Design the fixed half of a drone arm's folding hinge. Datum: where the pin's axis crosses the arm's axis, x outward.

It plugs into a 40 mm square box with 2 mm walls, whose mouth is at x = -47. The box has 4.5 mm holes at x = -54 and -75, 13.5 mm either side of centre, on the two faces that the pin's axis pierces.

The moving tongue is 23.4 mm thick and its heel stops at x = -30. It turns on two separate stub pins, each with a 10 mm seat 10 mm long. With the arm open, its shoulder stands at x = 19 on two of the six arms and at x = 23.8 on the rest. When folded, its shoulder rests on a plane 19 mm from the arm's axis.

A locking sleeve, 48.08 mm in bore, slides on from outboard and wedges on an 8-degree cone at x = -33, where the cone is 51.9 mm across. Two 5 mm wires and one 3 mm wire pass through the middle.

The rotor lifts 220 N at x = 640. Wet, dirty service; 2,400 a year.

The sleeve needs a true cone and barrel, so I turn the fork from 6061-T6 and then mill the slot and the square plug. It is anodised.

The barrel is 48 mm, a running fit in the sleeve, and flares at 8 degrees to the wedge seat. The cheek ends taper to 29 mm so the sleeve finds its way on and the tongue's shoulder can swing past: they stay within 18.5 mm of the pins' axis, where plain 48 mm ends would reach 25.5 mm and stop the fold. A 24 mm slot leaves the cheeks 10.6 mm deep on the pins' axis, about what the 10 mm seats need. Flats 19 mm off the axis take the folded tongue.

The plug is 35.8 mm square in a 36 mm box, leaving room for epoxy, and 42 mm long. A 27 mm bore passes the wires and narrows to 23.5 mm towards the slot. The tapped M4 holes sit either side of the bore, so they can be 9 mm deep without breaking in.

At the first screws the moment is 220 × 694 mm = 153 N m. With the holes taken out, about 4,700 mm³ remains: 33 MPa.

The model, in build123d:

```python
"""Hinge fork. Here z runs outward along the arm, as x does in the brief; the pins lie along x, and the arm folds toward +y."""

import math
from collections import namedtuple
from build123d import *

SIDES = (-1, 1)
UP = Vector(0, 0, 1)
X = Vector(1, 0, 0)
STANDING = (Align.CENTER, Align.CENTER, Align.MIN)
Bore = namedtuple("Bore", "at along d depth tapped pitch reamed pointed", defaults=(0, None, False, False))
BOX_H = 40
PIN_SEAT_D = 10
BARREL_D = 48
SLOT_W = 24
SLOT_FLOOR = -30
CHEEK_END = 17
CHEEK_LEAD = 1
CONE_ANGLE = 8
CONE_START = -19
CHEEK_STOP, CHEEK_STOP_END = 19, -31.5  # a flat on the cheeks takes the tongue's shoulder
COLLAR_D, COLLAR_END, BLOCK_END, BLOCK_START, PLUG_START, PLUG_W, PLUG_D = 53, -35, -39, -47, -89, 35.8, 48
FORK_BORE, FORK_THROAT, FORK_THROAT_END = 27, 23.5, -36
FORK_SCREWS = [(x, side * 13.5) for x in (-54, -75) for side in SIDES]


def tan(degrees):
    return math.tan(math.radians(degrees))


def both_sides(half):
    """A whole outline from its +x half."""
    return half + [(-x, y) for x, y in reversed(half)]


def outline(points, plane=Plane.XY, radius=0):
    """A polygon with rounded corners: one radius, or one for each corner."""
    radii = radius if isinstance(radius, list) else [radius] * len(points)
    clockwise = sum(a[0] * b[1] - a[1] * b[0] for a, b in zip(points, points[1:] + points[:1])) < 0
    with BuildSketch(plane) as sketch:
        Polygon(*(points[::-1] if clockwise else points), align=None)
        for point, r in zip(points, radii):
            if r:
                fillet(sketch.vertices().sort_by_distance((*point, 0))[0], r)
    return sketch.sketch


def plate(plane, length, width, radius=0):
    with BuildSketch(plane) as sketch:
        RectangleRounded(length, width, radius) if radius else Rectangle(length, width)
    return sketch.sketch


def level(x, y, z):
    return Plane((x, y, z), x_dir=X, z_dir=UP)


def rod(at, along, d, length, draft=0, mode=Mode.ADD):
    """A round boss or pocket, which narrows along its way by the draft angle."""
    with Locations(Plane(at, z_dir=along)):
        if draft:
            Cone(d / 2, d / 2 - length * tan(draft), length, align=STANDING, mode=mode)
        else:
            Cylinder(d / 2, length, align=STANDING, mode=mode)


def block(at, length, width, height, radius=0, draft=0, mode=Mode.ADD):
    """A block or pocket that stands on a point, or hangs from it, and narrows by the draft angle."""
    if not draft:
        return extrude(plate(level(*at), length, width, radius), height, mode=mode)
    lean = abs(height) * tan(draft)
    return loft([plate(level(*at), length, width, radius), plate(level(*at).offset(height), length - 2 * lean, width - 2 * lean,
            radius - lean)], ruled=True, mode=mode)


def turned(outside, inside=(), mode=Mode.ADD):
    """A body of revolution about z, from its outside and its bore as rising rows of (diameter, z)."""
    back = inside or [(0, outside[0][1]), (0, outside[-1][1])]
    revolve(outline([(d / 2, z) for d, z in [*outside, *reversed(back)]], Plane.XZ), Axis.Z, mode=mode)


def drill(bores):
    for bore in bores:
        rod(bore.at, bore.along, bore.d, bore.depth, mode=Mode.SUBTRACT)
        if bore.pointed:
            rod(Vector(bore.at) + bore.along * bore.depth, bore.along, bore.d, bore.d / 4, 59, Mode.SUBTRACT)


def on_cone(z):
    """The lock's cone at one place, as (diameter, z)."""
    return BARREL_D + 2 * (CONE_START - z) * tan(CONE_ANGLE), z


FORK_OUTSIDE = [(PLUG_D - 2, PLUG_START), (PLUG_D, PLUG_START + 1), (PLUG_D, BLOCK_START), (COLLAR_D, BLOCK_START), (COLLAR_D, COLLAR_END),
                on_cone(COLLAR_END), on_cone(CONE_START), (BARREL_D, -5), (42.5, 5), (29, CHEEK_END)]
FORK_INSIDE = [(FORK_BORE + 2, PLUG_START), (FORK_BORE, PLUG_START + 1), (FORK_BORE, FORK_THROAT_END), (FORK_THROAT, FORK_THROAT_END), (FORK_THROAT, CHEEK_END)]
FORK_HOLES = [Bore((side * PLUG_W / 2, y, z), -X * side, 4, 9, 7) for side in SIDES for z, y in FORK_SCREWS]
PIN_SEATS = Bore((-BARREL_D / 2, 0, 0), X, PIN_SEAT_D, BARREL_D, reamed=True)

with BuildPart() as fork:
    turned(FORK_OUTSIDE, FORK_INSIDE)
    for width, end in ((PLUG_W, BLOCK_START), (BOX_H, BLOCK_END)):
        with BuildSketch(Plane.XY.offset(PLUG_START)):
            Circle(COLLAR_D)
            Rectangle(width, width, mode=Mode.SUBTRACT)
        extrude(amount=end - PLUG_START, mode=Mode.SUBTRACT)
    slot = [(SLOT_W / 2, SLOT_FLOOR), (SLOT_W / 2, CHEEK_END - CHEEK_LEAD), (SLOT_W / 2 + CHEEK_LEAD, CHEEK_END)]
    extrude(outline(both_sides(slot), Plane.XZ), COLLAR_D, both=True, mode=Mode.SUBTRACT)
    block((0, CHEEK_STOP + 5, CHEEK_STOP_END), COLLAR_D, 10, CHEEK_END - CHEEK_STOP_END, mode=Mode.SUBTRACT)
    drill([*FORK_HOLES, PIN_SEATS])

result = fork.part
```
